- Carries the battery of a spraying drone, which users drop in from above many times a day.
- Datum: the battery's vertical axis, z = 0 at the underside of this part; x across the machine, in mm.
- Battery: 149 in x, 76 in y, 4.7 kg, lower edges chamfered by 4. Its lid, 151 x 78, begins 175 above its base.
- The body's bay has side walls at x = ±77.3, with M3 holes at y = ±18, z = 86; nuts sit behind them.
- Nothing supports the tray from below.
- The battery must slide past every fastener without catching.
- Worst load: 4 g on farm tracks, 184 N downward.
- Rain and wash water run into the bay and must leave it.
- Yearly need: 3,000.

The battery has to hang between two walls, so I fold a cradle from one sheet: 2 mm 5052-H32, laser-cut and bent.

Two uprights rise to 93 mm and take the four screws. They stand 150.5 mm apart inside, 0.75 mm clear of the battery on each side, and end below its wider lid. The screws are countersunk flush with the inner faces, so nothing catches.

Front and rear lips flare at 65 degrees and lead the battery's foot in. Uprights and lips stop 5 mm short of the corners, which keeps the bends apart.

Nine slots, 28 x 7 mm, drain the floor. At mid-span three of them leave 54 mm of width, or 36 mm3. The load gives 184 N x 150 mm / 8 = 3.5 N m, so 96 MPa against a yield of 193, without counting the lips' stiffness.

The model, in CadQuery:

```python
"""Battery tray. Underside at z = 0, about the battery's axis."""

from math import cos, radians, sin
import cadquery as cq

M3_CLEAR = 3.4
BAY_HALF = 77
BATTERY = (149, 76, 205)
BATTERY_Y = -128
TRAY_Z, TRAY_TOP, SHEET = 401, 494, 2
TRAY_LIP, LIP_ANGLE = 19, 65  # the lips flare, and lead the pack in
TRAY_HALF = BAY_HALF + 0.25
TRAY_SCREWS, TRAY_SCREW_Z = (-110, -146), 487
TRAY_SLOT, TRAY_SLOT_PITCH = (28, 7), (46, 20)
COUNTERSINK = 6.8  # ISO 10642 M3


def both_sides(half):
    """A symmetric outline or pattern from its right half."""
    return [*half, *((-p[0], *p[1:]) for p in half[::-1] if p[0])]


TRAY_DEEP = BATTERY[1] / 2 - 0.5  # half the floor, at the middle of the sheet
TRAY_RELIEF = 5


def countersunk(body, centres, plane, thick):
    """Holes for M3 screws whose heads lie flush in the plane."""
    return (
        body.copyWorkplane(cq.Workplane(plane))
        .pushPoints(centres)
        .cskHole(M3_CLEAR, COUNTERSINK, 90, depth=thick + 1)
    )


flat_x, flat_y, mid = TRAY_HALF - TRAY_RELIEF, TRAY_DEEP - TRAY_RELIEF, SHEET / 2
upright = [(TRAY_HALF - mid, TRAY_TOP - TRAY_Z), (TRAY_HALF - mid, mid)]
lip = [(TRAY_DEEP + TRAY_LIP * cos(radians(LIP_ANGLE)), mid + TRAY_LIP * sin(radians(LIP_ANGLE))), (TRAY_DEEP, mid)]

tray = cq.Workplane("XY")
for name, half, wide in (("XZ", upright, flat_y), ("YZ", lip, flat_x)):
    plane = cq.Plane.named(name)
    points = [plane.toWorldCoords(p) for p in both_sides(half)]
    path = cq.Wire.makePolygon(points).fillet(1.5 * SHEET)
    section = cq.Plane(origin=points[0], xDir=plane.zDir, normal=points[1] - points[0])
    tray = tray.union(cq.Workplane(section).rect(2 * wide, SHEET).sweep(path))

slots = cq.Workplane("XY").rarray(*TRAY_SLOT_PITCH, 3, 3).slot2D(*TRAY_SLOT).extrude(SHEET)
tray = tray.cut(slots)

for side in (1, -1):
    face = cq.Plane(
        origin=(side * (TRAY_HALF - SHEET), 0, TRAY_SCREW_Z - TRAY_Z), xDir=(0, 1, 0), normal=(-side, 0, 0)
    )
    tray = countersunk(tray, [(y - BATTERY_Y, 0) for y in TRAY_SCREWS], face, SHEET)

result = tray
```
